A squeegee body on a scrubbing machine is a shallow chamber, open to the floor, from which air sucks up water. This wall closes its rear, carries the wiping blade and must lead water to the middle as the machine drives forward.

Datum: rear face of the straight front wall, 960 mm wide; the floor.
- A top plate, its underside 80 mm up, is welded on.
- Suction opening in the top plate: 45 mm diameter, centred 36 mm behind the datum.
- A 6 mm rubber blade and a 3 mm bar go on the wall's rear face. They have holes for M6 screws, 55 mm up, at 80, 260 and 440 mm each way from the middle.
- The blade reaches the floor and must be free to bend.
- A caster swivels from 119 mm behind the datum.
- Water, grit, knocks.
- 80 a year.

Water runs to the middle if the wall is a V with its point to the rear. One bend in a flat strip gives that, and the ends meet the front wall, which closes the chamber at the sides.

The point lies 74 mm behind the front wall. That puts it about 15 mm behind the suction opening and leaves some 30 mm to the caster, with blade and bar fitted. Over half the width, 480 mm, the slope is 8.8°, so the strip is bent by 17.5° in all.

The strip is 6 mm S235, laser cut, bent, tapped and painted after welding. The thickness gives the M6 screws one diameter of thread, so no nuts are needed inside the chamber.

It is 55 mm high. Its lower edge stops 25 mm above the floor, which keeps steel away from bumps and leaves the blade free below.

The part in FreeCAD (millimetres):

```python
"""Squeegee rear wall.

x runs to the rear from the front face of the 6 mm front wall, so the datum lies at x = 6; z runs up from the floor."""

from math import atan2, cos, degrees, radians, sin
import FreeCAD as App
import Part
from FreeCAD import Vector

SIDES = (-1, 1)
STRIP = 6
TOOL_L = 960
TOOL_V = 74
TOOL_Z = (25, 80)
BLADE_SCREWS = (80, 260, 440)
BLADE_SCREW_Z = 55
V_ANGLE = degrees(atan2(TOOL_V, TOOL_L / 2))

t = STRIP
screw_d = 6

# The line of the rear wall, and the same line moved outward by the sheet thickness
x, y = STRIP, TOOL_L / 2
tip = STRIP + TOOL_V
dx, dy = t * cos(radians(V_ANGLE)), t * sin(radians(V_ANGLE))
far_tip = tip + t / cos(radians(V_ANGLE))

# Sheet of thickness t, bent at the tip to the inside radius STRIP
outline = [(x, y), (tip, 0), (x, -y), (x + dx, -y - dy), (far_tip, 0), (x + dx, y + dy), (x, y)]
profile = Part.makePolygon([Vector(px, py, TOOL_Z[0]) for px, py in outline])
result = Part.Face(profile).extrude(Vector(0, 0, TOOL_Z[1] - TOOL_Z[0]))

bend = Vector(tip, 0, sum(TOOL_Z) / 2)
inner = min(result.Edges, key=lambda e: e.CenterOfMass.distanceToPoint(bend))
result = result.makeFillet(STRIP, [inner])
outer = max(result.Edges, key=lambda e: e.CenterOfMass.x)
result = result.makeFillet(STRIP + t, [outer])

# Blade screws, square to each half of the wall
screws = []
for s in SIDES:
    a = radians(s * V_ANGLE)
    along = Vector(-sin(a), cos(a), 0)
    normal = Vector(cos(a), sin(a), 0)
    for v in BLADE_SCREWS:
        start = Vector(tip, 0, BLADE_SCREW_Z) + along * (s * v) - normal * 15
        screws.append(Part.makeCylinder(screw_d / 2, 2 * 15, start, normal))
result = result.cut(screws)

Part.show(result)
```
